A power supply board carrying mains and 390 V DC stands over the earthed metal floor of a rack unit. Its solder ends come within 7.1 mm of the floor, a transformer's clamping rod within 1.8 mm. A barrier is wanted there, so that a loose strand can't bridge that space.

Datum: the board's front corner on its inner side, seen from above; the board covers x = 0 to 330 and y = 0 to 148.5 (mm).

- Eleven standoffs, 4.2 thick, rise from the floor at (5, 33), (5, 70), (5, 113), (65, 31), (83, 129), (155, 103), (208, 122), (218, 6), (257, 130), (263, 34) and (315, 29).
- Flat floor ends at the bends, x = 329.9 and y = 149.9.
- Cable mounts reach y = 4.5, and a cable clip reaches x = -2.6.
- It goes in after the standoffs, before the board.
- 400 a year, no moulds.

The barrier has to insulate, lie flat and fit under the rod, 1.8 mm above the floor. Polyester film of 0.5 mm does all three: 390 V across it is 780 V/mm, far below what the material withstands, and 6.6 mm of air remains below the solder ends, 1.3 mm below the rod. It is laser cut, so its hole pattern needs no tool. Its underside is self-adhesive and sticks to the floor, as the standoffs only keep it from sliding.

The sheet measures 331 x 142.5 mm. At the rear and the outer side it stops about 1 mm short of the floor's bends, because running up a radius would lift its edge. At the front it reaches 2 mm past the board. On the inner side it starts at y = 6, clear of the cable mounts; the board's first 6 mm there rely on the air gap alone.

The holes are 6 mm for standoffs of 4.2 mm. That leaves 0.9 mm all round, so the film drops over all eleven without being stretched. The standoff at y = 6 lies right on the film's edge, and its hole becomes a half-round notch.

The part in build123d (millimetres):

```python
"""Insulating film, under the supply board.

x counts from the case's front and y from its centre line: the brief's datum, the board's corner, is at (167, 67).
The film's underside, which lies on the floor, is z = 0.
"""

from build123d import *

T = 1.52
D = 500
W = 440
REAR, SIDE = D - T, W / 2 - T  # inner faces of the walls
PANEL_T = 3.42
LCD = (75, 44)
LCD_POSTS = [(LCD[0] + y, LCD[1] + z) for y in (-88, 88) for z in (-27, 27)]
KEY_POSTS = [(y, z) for y in (-68, -143) for z in (17, 71)]
POST_L, STACK_L = 14, 15
KEYS = [(y, z) for z in (48, 27) for y in (-84, -106, -128)]
N_JACK = (-185.5, 48)
PORTS = {"Serial port": ((-16.5, 65), 25), "Match port": ((22.5, 65), 33.3), "User port": ((14, 18), 47)}  # D-sub 9, 15, 25: place, screws apart
RF_Y = -129.5
FIN_PITCH = 7
SINK_Z = 33
RETURN_SPAN = 5 * FIN_PITCH
RETURN_FEET = [(479, N_JACK[0] + s * RETURN_SPAN / 2) for s in (-1, 1)]
RF_SPACERS = [(x, RF_Y + s * 10.5 * FIN_PITCH) for x in (259, 370, RETURN_FEET[0][0]) for s in (1, -1)] + RETURN_FEET[1:]
FET_X = 318
SPREADER = (30, 120, 6)
FETS = [(FET_X, RF_Y + s * 5 * FIN_PITCH) for s in (1, -1)]
PCB_T, PCB_Z = 1.6, 10
BAR_Y = 83
LEDGE_Y = 12.5
WALL_DIODES, BAR_DIODES, LEDGE_X = [414 + 24 * k for k in range(4)], (192, 218), [253 + 25 * k for k in range(4)]
SINK_POST = (232, 98)  # carries the board by the sink's middle and its plug
PLUG_POST = (172, 180)  # takes the push on the fan's terminal and the flat cable's plug
POT_AT = (283, 170)
BULK = (360, 112)
FILM_T = 0.5
CUT = Mode.SUBTRACT
TO_REAR = Plane.YZ.location
FLIP = Rot(X=180)


def on_top(x, y, turn=0):
    return Pos(x, y, PCB_T) * Rot(Z=turn)


PANEL_DECK = POST_L - PANEL_T
BOARDS = {
    "Supply board": (Pos(Z=PCB_Z), (167, 67, 497, 215.5), [(172, 137), (430, 101), (375, 189), (172, 100), (250, 196), (322, 170), (482, 96), (424, 197), (385, 73), SINK_POST], {
        **{f"D{k + 1}": ("Mains diode", on_top(x, SIDE, 180)) for k, x in enumerate(WALL_DIODES)},
        **{ref: ("Fast diode" if ref == "D5" else "Power transistor", on_top(x, BAR_Y + LEDGE_Y)) for ref, x in zip(("Q1", "Q2", "Q3", "D5"), LEDGE_X)},
        **{f"D{k + 6}": ("Fast diode", on_top(x, BAR_Y)) for k, x in enumerate(BAR_DIODES)},
        **{f"C{k + 1}": ("Bulk capacitor", on_top(*BULK) * p) for k, p in enumerate(GridLocations(19, 20, 2, 4))},
        "L1": ("Line winding", on_top(468, 145)),
        "L3": ("Boost winding", on_top(372, 184)), "L4": ("Output winding", on_top(204, 193)), "T1": ("Bobbin", on_top(*POT_AT)),
        "J3": ("Header 10", on_top(172.5, 195, 90)), "J4": ("Rail terminal", on_top(172, 122, 180))}),
    "Auxiliary board": (Pos(Z=PCB_Z), (120, -35.5, 372, 57), [(221, 51), (279, 51), (127, 51), (366, 51), (155, -11), (245, -11), (345, -11)], {
        "T1": ("Flyback bobbin", on_top(305, 33)), "J2": ("Header 26", on_top(137, -8.5, 90)), "J3": ("Header 10", on_top(149, 34)),
        "C1": ("Rail capacitor", on_top(189, 37.5)), "C2": ("Rail capacitor", on_top(189, 0.5)),
        "J4": ("Rail terminal", on_top(164, 50, 100)), "J5": ("Rail terminal", on_top(233, 1.5, 225))}),
    "Interface board": (Pos(Z=PCB_Z), (424, -35.5, 497, 47.5), [(x, y) for x in (430, 478) for y in (-11, 42)], {
        "J1": ("Header 20", on_top(466, -28)), "J2": ("User port", on_top(REAR, PORTS["User port"][0][0])),
        "J3": ("Header 10", on_top(443, PORTS["Serial port"][0][0], 270)), "J4": ("Header 16", on_top(443, PORTS["Match port"][0][0], 270))}),
    "Control board": (Pos(PANEL_DECK + PCB_T + STACK_L) * TO_REAR, (-44, 8, 168, 80), LCD_POSTS, {
        "J1": ("Header 26", on_top(-8.5, 58)), "J2": ("Header 20", on_top(22, 45)), "J3": ("Header 10", on_top(-37, 62, 90)),
        "J4": ("Header 20", Pos(130, LCD[1]) * Rot(Z=90) * FLIP)}),
    "Key board": (Pos(PANEL_DECK) * TO_REAR, (-178, 12, -58, 76), KEY_POSTS, {
        "J1": ("Header 10", on_top(-95, 62, 90)), **{f"SW{k + 1}": ("Key switch", Pos(*p) * FLIP) for k, p in enumerate(KEYS)}}),
    "RF board": (Pos(Z=SINK_Z + SPREADER[2]), (252, -207.5, 486, -48), RF_SPACERS, {
        "Q1": ("RF transistor", on_top(*FETS[0])), "Q2": ("RF transistor", on_top(*FETS[1])), "T1": ("Balun winding", on_top(412, RF_Y)),
        **{f"L{k + 1}": ("RF coil", on_top(x, RF_Y + y)) for k, (x, y) in enumerate([(366, 42), (366, -42), (456, 46), (460, -8)])}}),
}


def rect(x0, y0, x1, y1, mode=Mode.ADD):
    with Locations(((x0 + x1) / 2, (y0 + y1) / 2)):
        Rectangle(abs(x1 - x0), abs(y1 - y0), mode=mode)


def rounds(points, d, mode=Mode.ADD):
    with Locations(*points):
        Circle(d / 2, mode=mode)


_, (x0, y0, x1, y1), holes, _ = BOARDS["Supply board"]
with BuildPart() as film:
    with BuildSketch():
        rect(x0 - 2, y0 + 6, x1 - 1, y1)
        rounds([*holes, PLUG_POST], 6, CUT)
    extrude(amount=FILM_T)

result = film.part
```
